The tuning screw of a vacuum capacitor turns in a detachable head, and this part joins its bearings to the vessel, a copper cup with a flat end of 62.5 mm diameter from which a guide projects with a 29.95 mm pilot to 3 mm and an M27 × 1.5 nose to 15 mm. From that flat end, a flanged bush (16 mm body, 7 mm long; flange 22 × 3 mm on the vessel's side) seats at 19 mm, a thrust bearing of 10 × 24 × 9 mm seats at 28 mm, and a turning gear hub begins at 34 mm. Tuning loads the bearing with 279 N, a forced drive with 5.2 kN towards the vessel or the bush's flange with 2.2 kN away from it, air must pass between the guide's open end and the outside, the part may weigh 0.4 kg, and 1,000 are needed a year.

Everything this part locates lies on one axis, so it is turned, from 6061-T6 aluminium. Its 62 cm³ weigh 0.17 kg; in steel they would weigh 0.49 kg and break the limit.

A 30 mm bore centres it on the guide's pilot. The M27 thread runs to 16.3 mm, past the nose's end at 15 mm, so the 66 mm foot seats on the cup before the thread bottoms.

A 9 mm web carries both bearings. Bent as a ring by 5.2 kN, it sees 5,200 × 4.25 / (2π) / (4.75 × 9² / 6) = 55 MPa, against about 275 at yield. The bush is pressed into a 16 mm seat from below, so a pull away from the vessel drives its flange against the web. The thrust bearing lies in a 25 mm recess with 0.5 mm free all round, because the bush already centres the screw.

The top ends at 33 mm, 1 mm below the hub. A 2 mm side hole at 17.8 mm, between nose and web, lets the air through.

CAD program (build123d, mm):

```python
"""Housing. Its flat foot clamps the cup's floor on the flange of the guide."""

from build123d import *

CHAMFER = 0.5
CUP_Z = 153
VENT_D = 2
HOUSING_VENT_Z = 170.8
PILOT_D, PILOT_L = 30, 3  # centres the guide in the cup, and the housing on the guide
NOSE_D = 27
NOSE_PITCH = 1.5
HOUSING_L, HOUSING_D, HOUSING_R = 33, 49, 5
STEP_D, STEP_L, STEP_R, STEP_ROOT_R, FOOT_D, FOOT_L, FOOT_R = 63, 13, 4, 2, 66, 3, 1
HOUSING_THREAD_L = 16.3  # six turns engage, which is stronger than the hollow nose itself
SEAT_D, SEAT_L, SEAT_WALL, SEAT_HOLE = 25, 5, 9, 10.5  # the thrust bearing floats 0.5 all round
BUSH_D = 16
BUSH_SEAT_L = 7.2
BEARING_Z = CUP_Z + HOUSING_L - SEAT_L
BUSH_Z = BEARING_Z - SEAT_WALL


def half_section(*corners):
    """The sketch of a round piece, from corners (diameter, z) or (diameter, z, fillet radius)."""
    with BuildSketch(Plane.XZ) as sketch:
        Polygon(*[(d / 2, z) for d, z, *_ in corners], align=None)
        for d, z, *radius in corners:
            if radius:
                fillet(sketch.vertices().sort_by_distance((d / 2, z))[0], radius[0])
    return sketch.sketch


def radial(angle, radius, z):
    """A plane that looks outward from the axis."""
    return Plane(Rot(Z=angle) * Location((radius, 0, z), (0, 90, 0)))


dome = half_section((0, 0), (FOOT_D, 0, CHAMFER), (FOOT_D, FOOT_L, FOOT_R), (STEP_D, FOOT_L), (STEP_D, STEP_L, STEP_R),
                    (HOUSING_D, STEP_L, STEP_ROOT_R), (HOUSING_D, HOUSING_L, HOUSING_R), (0, HOUSING_L))
with BuildPart() as housing:
    revolve(dome, Axis.Z)
    with Locations(Rot(X=180)):
        CounterSinkHole(PILOT_D / 2, PILOT_D / 2 + CHAMFER, PILOT_L + CHAMFER, counter_sink_angle=90)
        CounterBoreHole((NOSE_D - NOSE_PITCH) / 2, NOSE_D / 2, HOUSING_THREAD_L, BUSH_Z - CUP_Z)
    with Locations(Pos(Z=BUSH_Z - CUP_Z) * Rot(X=180)):
        CounterSinkHole(BUSH_D / 2, BUSH_D / 2 + CHAMFER, BUSH_SEAT_L, counter_sink_angle=90)
    with Locations((0, 0, HOUSING_L)):
        CounterBoreHole(SEAT_HOLE / 2, SEAT_D / 2, SEAT_L)
    with Locations(radial(90, HOUSING_D / 2, HOUSING_VENT_Z - CUP_Z)):
        Hole(VENT_D / 2, HOUSING_D / 2)

result = housing.part
```
